The ram of a small hand press slides in a 19.1 mm wide channel that is open to the front of a 56 × 69 mm machined iron face, and this part closes it; 5,000 a year, for oily workshops. From the face's centre, four M6 bolts with 12 mm washers sit at ±19.5 mm across and ±28 mm up, and two M6 adjusting screws with lock nuts, at ±12.5 mm up the centre line, press a loose steel plate (18 × 50 × 2 mm, corners of 4 mm) onto the ram, which pushes back with up to 2.2 kN, all on the lower screw, and stands 0.5 mm behind the face. At the top of its stroke, a 10 mm hexagon bolt head on the ram, from 2.8 to 6.8 mm ahead of the face, must be stopped with its upper flat 27.5 mm below the centre.

The adjusting screws push this part off the face while four bolts hold its edges, so it works as a short beam. Grey iron is stiff and takes threads, and a casting gives the raised rim and bosses at once. Both faces are milled and the outside is painted.

It is 12 mm thick. The front panel is sunk 3 mm between the rim, the bolt pads and two 16 mm bosses, which leave 10 mm of thread for the adjusters. Behind, a 2 mm recess with 0.3 mm of play all round holds the loose plate.

That leaves 7 mm at the thinnest part of the middle. Averaged over the recess's height, bending there is about 2,200 × 39 / 4 / (50 × 7² / 6) = 53 MPa. It is higher near the lower screw, where the boss thickens the section.

A notch 7 mm high and 7.5 mm deep in the lower edge lets the bolt head rise and then stops it.

The model, in FreeCAD:

```python
"""Cover."""

import math

import FreeCAD as App
import Part
from FreeCAD import Vector

M6 = 6
M6_CLEAR = 6.6
DRAFT = 1
ROUND = 1.5
HEAD_W = 56
HEAD_H = 69
COVER_T, COVER_STOCK, BOLT_Y, BOLT_Z, FRONT_SCREW_Z = 12, 1.5, 19.5, 28, 12.5
PANEL_W, PANEL_H, PANEL_DEPTH, PAD_D, NUT_BOSS_D = 38, 50, 3, 15, 16
GIB_W, GIB_H, GIB_T, GIB_CORNER, GIB_PLAY = 18, 50, 2, 4, 0.3
NOTCH_W, NOTCH_H, NOTCH_DEPTH, NOTCH_R = 16, 7, 7.5, 4.5  # the stop bolt rises into the cover's lower edge
BOLTS = [(y, z) for y in (-BOLT_Y, BOLT_Y) for z in (-BOLT_Z, BOLT_Z)]
FRONT_SCREWS = [(0, -FRONT_SCREW_Z), (0, FRONT_SCREW_Z)]


def arc_middle(center, start, end):
    return center + (start + end - center * 2).normalize() * (start - center).Length


def outline(corner, z):
    """Closed wire from the arc points of the upper right corner, mirrored to all four."""
    corners = []
    for sx, sy in ((1, 1), (-1, 1), (-1, -1), (1, -1)):
        points = [Vector(sx * p.x, sy * p.y, z) for p in corner]
        if sx * sy < 0:
            points.reverse()
        corners.append(points)
    edges = []
    for i, points in enumerate(corners):
        edges.append(Part.LineSegment(corners[i - 1][-1], points[0]).toShape())
        for j in range(0, len(points) - 1, 2):
            edges.append(Part.Arc(*points[j:j + 3]).toShape())
    return Part.Wire(edges)


def rounded_rect(width, height, radius, z=0):
    center = Vector(width / 2 - radius, height / 2 - radius, 0)
    start = center + Vector(radius, 0, 0)
    end = center + Vector(0, radius, 0)
    return outline([start, arc_middle(center, start, end), end], z)


def panel(grow, z):
    """Panel outline, cut back around the bolt pads and offset outwards by grow."""
    radius = 2 + grow
    pad_r = PAD_D / 2 - grow
    bolt = Vector(BOLT_Y, BOLT_Z, 0)
    x = PANEL_W / 2 + grow - radius
    y = PANEL_H / 2 + grow - radius
    reach = pad_r + radius
    side = Vector(x, BOLT_Z - math.sqrt(reach**2 - (BOLT_Y - x) ** 2), 0)
    top = Vector(BOLT_Y - math.sqrt(reach**2 - (BOLT_Z - y) ** 2), y, 0)
    start = side + Vector(radius, 0, 0)
    pad_start = bolt + (side - bolt).normalize() * pad_r
    pad_end = bolt + (top - bolt).normalize() * pad_r
    end = top + Vector(0, radius, 0)
    corner = [
        start,
        arc_middle(side, start, pad_start),
        pad_start,
        arc_middle(bolt, pad_start, pad_end),
        pad_end,
        arc_middle(top, pad_end, end),
        end,
    ]
    return outline(corner, z)


def cover_casting():
    shrink = (COVER_T + 2 * COVER_STOCK) * math.tan(math.radians(DRAFT))
    cover = Part.makeLoft(
        [
            rounded_rect(HEAD_W, HEAD_H, ROUND, -COVER_STOCK),
            rounded_rect(
                HEAD_W - 2 * shrink, HEAD_H - 2 * shrink, ROUND - shrink, COVER_T + COVER_STOCK
            ),
        ],
        True,
        True,
    )
    floor = COVER_T - PANEL_DEPTH
    grow = 2 * PANEL_DEPTH * math.tan(math.radians(5))
    pocket = Part.makeLoft(
        [panel(0, floor), panel(grow, floor + 2 * PANEL_DEPTH)], True, True
    )
    boss_h = PANEL_DEPTH + COVER_STOCK
    bosses = [
        Part.makeCone(NUT_BOSS_D / 2, NUT_BOSS_D / 2 - 0.5, boss_h, Vector(x, y, floor))
        for x, y in FRONT_SCREWS
    ]
    body = cover.cut(pocket).multiFuse(bosses).removeSplitter()
    floor_edges = [e for e in body.Edges if abs(e.CenterOfMass.z - floor) < 1e-4]
    return body.makeFillet(1, floor_edges)


casting = cover_casting()
cover = casting.common(
    Part.makeBox(2 * HEAD_W, 2 * HEAD_H, COVER_T, Vector(-HEAD_W, -HEAD_H, 0))
)

gib = Part.Face(
    rounded_rect(GIB_W + 2 * GIB_PLAY, GIB_H + 2 * GIB_PLAY, GIB_CORNER + GIB_PLAY)
).extrude(Vector(0, 0, GIB_T))
notch = Part.Face(rounded_rect(NOTCH_W, 2 * NOTCH_H, NOTCH_R)).extrude(Vector(0, 0, NOTCH_DEPTH))
notch.translate(Vector(0, -HEAD_H / 2, 0))
bolt_holes = [Part.makeCylinder(M6_CLEAR / 2, COVER_T, Vector(x, y, 0)) for x, y in BOLTS]
screw_holes = [Part.makeCylinder(M6 / 2, COVER_T, Vector(x, y, 0)) for x, y in FRONT_SCREWS]

result = cover.cut([gib, notch] + bolt_holes + screw_holes)
Part.show(result)
```
